A robot arm for the classroom keeps its claw at a fixed tilt through two sets of parallel links, which meet at the elbow in this piece. It turns freely on the elbow's M3 screw, the origin, which is threaded in the plate beyond it. With y to the rear and z up, in mm, one link's pivot is at (31, 13) and the other's at (19.4, −28.2); both links have plain 3.2 mm holes and sit on opposite faces. Plates of the arm move 0.3 mm from each face, so the piece may be no thicker than 3 mm. No pivot carries more than 30 N. It is used indoors, and 300 are needed a year.

The three pivots fix the piece: any error in their places tilts the claw. Laser cutting sets all three in one pass, and 3 mm acrylic fills the thickness allowed.

Straight rims 8.4 mm wide join the pivots, with the space between them filled except for a small triangular window. Force then runs directly from pin to pin. At the narrowest place, beside a threaded hole, 30 N acts on (8.4 − 3) × 3 = 16 mm², which is under 2 MPa. But the link there lies beside the piece, 3.3 mm from mid-plane to mid-plane, so its force also bends that section: 30 × 3.3 / (5.4 × 3² / 6) = 12 MPa. The sum, 14 MPa, is a fifth of the 70 MPa or so at which acrylic breaks.

The elbow hole is 3.2 mm, since the piece must turn on that screw. The links have plain holes, so their screws need a thread here: the other two holes are tapped M3, and each link's screw enters from its own side. Round the elbow and the rear pivot the rim grows to a radius of 5.5 mm.

The model, in build123d:

```python
"""Levelling triangle, drawn flat: x here is the brief's y (to the rear), y is its z (up), and the thickness lies along z."""

import math
from build123d import *

T = 3  # every plate
M3 = 3
CLEAR_D = 3.2  # an M3 screw passes or turns
PITCH = 50
LEVEL_REAR = (31, 13)  # the rear link's pins, from shoulder and elbow
LEVEL_PIN = (9.1, -33)  # the front link's pin on the wrist, forward and up in the claw's frame
TRIANGLE_RIM, TRIANGLE_WINDOW = 4.2, [(13, -3, 0.8), (22, 1.5, 0.8), (17, -9, 0.8)]
WRIST_R = 5.5


def polar(r, angle, at=(0, 0)):
    return at[0] + r * math.cos(math.radians(angle)), at[1] + r * math.sin(math.radians(angle))


def bearing(a, b):
    return math.degrees(math.atan2(b[1] - a[1], b[0] - a[0]))


def turned(p, angle, at=(0, 0)):
    return polar(math.hypot(*p), bearing((0, 0), p) + angle, at)


LEVEL_FRONT = turned((-LEVEL_PIN[0], LEVEL_PIN[1]), PITCH)


class Outline(BaseSketchObject):
    """A polygon through corners (x, y), or (x, y, radius) where they are rounded."""

    def __init__(self, *corners, mode=Mode.ADD):
        face = Face(Wire.make_polygon([c[:2] for c in corners]))
        for x, y, r in (c for c in corners if len(c) == 3):
            face = face.fillet_2d(r, [face.vertices().sort_by_distance((x, y, 0))[0]])
        super().__init__(face if face.normal_at().Z > 0 else -face, mode=mode)


def disc(r, *places):
    with Locations(*places):
        Circle(r)


def holes(d, *places):
    with Locations(*places):
        Circle(d / 2, mode=Mode.SUBTRACT)


def strip(a, b, width, mode=Mode.ADD):
    with Locations(((a[0] + b[0]) / 2, (a[1] + b[1]) / 2)):
        SlotCenterToCenter(math.dist(a, b), width, rotation=bearing(a, b), mode=mode)


corners = [(0, 0), LEVEL_FRONT, LEVEL_REAR]
with BuildPart() as triangle:
    with BuildSketch():
        Outline(*corners)
        for a, b in zip(corners, corners[1:] + corners[:1]):
            strip(a, b, 2 * TRIANGLE_RIM)
        disc(WRIST_R, (0, 0), LEVEL_REAR)
        Outline(*TRIANGLE_WINDOW, mode=Mode.SUBTRACT)
        holes(CLEAR_D, (0, 0))
        holes(M3, LEVEL_FRONT, LEVEL_REAR)
    extrude(amount=T)

result = triangle.part
```
